- Closes the back of a robot hand's palm over a circuit board and its leads, and takes knocks from handling.
- Datum: the palm's flat back plane; heights from the wrist face.
- The palm is 86 wide from height 106 to its top at 115, and tapers to about 76 at 70. Below 70 only a slot 21 wide and 3 deep is open, down to the wrist's tenon at 34.
- The slot holds a lead channel 5.4 wide, sunk in the plane.
- Plugs stand 2.7 proud of the plane, within 32.5 of the middle, between heights 91 and 100; leads run below them.
- Two board screws, 33.7 from the middle at height 104, stand 1.4 proud.
- Stay within 6 mm of the plane.
- Must come off for service with a hand tool. 300 a year.

A cover that gets knocked and opened for service wants metal and plain screws. I mill it from 6061-T6, anodised, and hold it with six countersunk M2 screws.

It is 3 mm thick, flush with the rest of the palm's back, and a tongue runs down the slot to shut the lead channel. The tongue has 0.1 mm of air on each side, so it drops in without fitting.

At 3 mm the inside would touch the plugs. Rather than thicken the whole plate, I raise a field 68.4 mm wide by 1.3 mm and hollow it from inside. The plugs then have 0.4 mm of air. Around the board's screws a shallower pocket, 1.8 mm deep, is enough and also leaves 0.4 mm. Floors are 1.2 mm throughout, and the pocket corners of 3.2 mm let a 6 mm cutter do them.

CAD program (CadQuery, mm):

```python
"""Back cover. Z is the height from the wrist face; Y points out of the palm's back, whose flat plane lies at Y = 17."""

import cadquery as cq

ROOT_Z = 133
RUNNING = 0.03
LEAD_IN = 0.5
BASE_FOOT = -18
COLLAR_HIGH = 16
PALM_BACK, COVER_BACK, PALM_BEVEL = 17, 20, 2
PALM_TOP = ROOT_Z + BASE_FOOT
RECESS_TOP = 82
COVER_FOOT = 70
PALM_SIDE = ((43, PALM_TOP), (43, 106), (40.6, RECESS_TOP), (36.6, 62))
PALM_WAIST = ((36.6, 62), (27.4, 53.4), (22, 46), (19, 36), (16.4, COLLAR_HIGH))
BOARD_ROOF = 112.6
FIELD_X, FIELD_FOOT, FIELD_RISE, COVER_WALL = 33, 83, 1.3, 1.2  # the cover is raised over the board's plugs
COVER_SCREWS = [(side * x, z) for side in (-1, 1) for x, z in ((38.7, 104), (33, 75), (6.5, 40))]
TENON_X = 10.5
TENON_TOP = 34
SINK = {2: 4.5, 2.5: 5.6, 3: 6.8}  # for countersunk heads


def mirrored(half):
    """The points of a right half, and then those of its left twin."""
    return [*half, *[(-x, z) for x, z in reversed(half)]]


def along_y(points, start, end):
    return cq.Workplane("XZ", origin=(0, start, 0)).polyline(points).close().extrude(start - end)


def palm_outline(y, inset=0):
    """The palm seen from the front, its sides drawn in by inset."""
    half = [(x - inset, z) for x, z in PALM_SIDE + PALM_WAIST[1:]]
    return cq.Wire.makePolygon([cq.Vector(x, y, z) for x, z in mirrored(half)], close=True)


def palm_skin():
    """The back of the palm, bevelled along its sides."""
    stations = ((PALM_BACK, 0), (COVER_BACK - PALM_BEVEL, 0), (COVER_BACK, PALM_BEVEL))
    return cq.Workplane(obj=cq.Solid.makeLoft([palm_outline(y, inset) for y, inset in stations], True))


def cover_bed(foot, play=0):
    """The palm's back is sunk for the cover, and down its middle for the cover's tongue and the collar's tenon."""
    half = TENON_X + RUNNING - play
    points = mirrored([(half, foot), (half, COVER_FOOT + play), (50, COVER_FOOT + play), (50, PALM_TOP - play / 2)])
    return (
        along_y(points, PALM_BACK, COVER_BACK)
        .edges("|Y")
        .filter(lambda e: abs(e.Center().x) < half + 1 and e.Center().z > COVER_FOOT - 1)
        .fillet(3.2 + play)
    )


def field(wall, start, end):
    x, foot, roof = FIELD_X + wall, FIELD_FOOT - wall, BOARD_ROOF + wall
    return along_y([(-x, foot), (x, foot), (x, roof), (-x, roof)], start, end).edges("|Y").fillet(3.2 + wall)


hollow = (
    along_y(
        mirrored([(28.5, COVER_FOOT + 2.5), (28.5, 79), (36.1, 82), (36.1, BOARD_ROOF)]),
        PALM_BACK,
        COVER_BACK - COVER_WALL,
    )
    .edges("|Y")
    .filter(lambda e: abs(e.Center().z - 79) > 1)
    .fillet(3.2)
)
raised = field(COVER_WALL, COVER_BACK, COVER_BACK + FIELD_RISE).faces(">Y").edges().chamfer(LEAD_IN)

cover = (
    palm_skin()
    .intersect(cover_bed(TENON_TOP + 0.2, 0.1))
    .union(raised)
    .cut(hollow)
    .cut(field(0, PALM_BACK, COVER_BACK + FIELD_RISE - COVER_WALL))
)

result = (
    cover.copyWorkplane(cq.Workplane("ZX", origin=(0, COVER_BACK, 0)))
    .pushPoints([(z, x) for x, z in COVER_SCREWS])
    .cskHole(2.2, SINK[2], 90)
)
```
